Please design the back disc of a centrifugal blower wheel. It carries the blades and passes the motor's torque to them, 5.6 N m at most.

The wheel turns at 5600 rpm. For the pressure we want, an estimated 5.5 kPa, its rim should run at about 106 m/s.

Datum is the shaft's axis and the disc's rear face. The hub has a collar of 70 behind that face, and a nose of 40 that reaches 11 mm forward from it. Nine blades stand on the front face, from radius 58.5 to 178.7. At speed each pulls outward with 3.6 kN, and the disc takes half of that. For service the whole wheel is drawn out to the rear through an opening of 365.

It runs in moist exhaust gas at about 80 °C, with NOx and traces of acid and ammonia. The wheel is balanced once it is complete. Yearly need: 40.

Rim speed sets the diameter: 106 / (π × 5600 / 60) = 0.36 m. A 360 disc passes the 365 opening with 2.5 mm all round.

The disc is a plain ring, laser-cut from 3 mm 316L and welded to hub and blades. The steel suits the moist, acid gas.

The highest stress from its own spin is at the bore: 0.825 × 8000 × 106² = 74 MPa. Thickness does not change that figure, but it does spread the blades' pull. Half of nine blades gives 16.2 kN, or 16,200 / 2π = 2.6 kN across each half section of 160 × 3. That adds 5 MPa on average. Against a yield of about 200 MPa, 3 mm is enough.

The bore is 40.1, on a nose of 40. Laser cutting holds it to about ±0.1, so the disc can sit up to 0.1 mm off centre, and its 2.4 kg brings only 240 g mm of unbalance to correct. A bore that comes out tight is dressed until it goes on the nose. It lies flat against the 70 collar, which holds it square while it is welded.

The model, in OpenSCAD:

```openscad
// Impeller disc.

$fn = 360;

weld_play = 0.2;  // usual play of a hole round a welded-in part; the bore here takes half
impeller_d = 360;
back_disc_t = 3;
hub_nose_d = 40;

outer = impeller_d;
bore = hub_nose_d + weld_play / 2;
length = back_disc_t;

linear_extrude(length)
    difference() {
        circle(d = outer);
        circle(d = bore);
    }
```
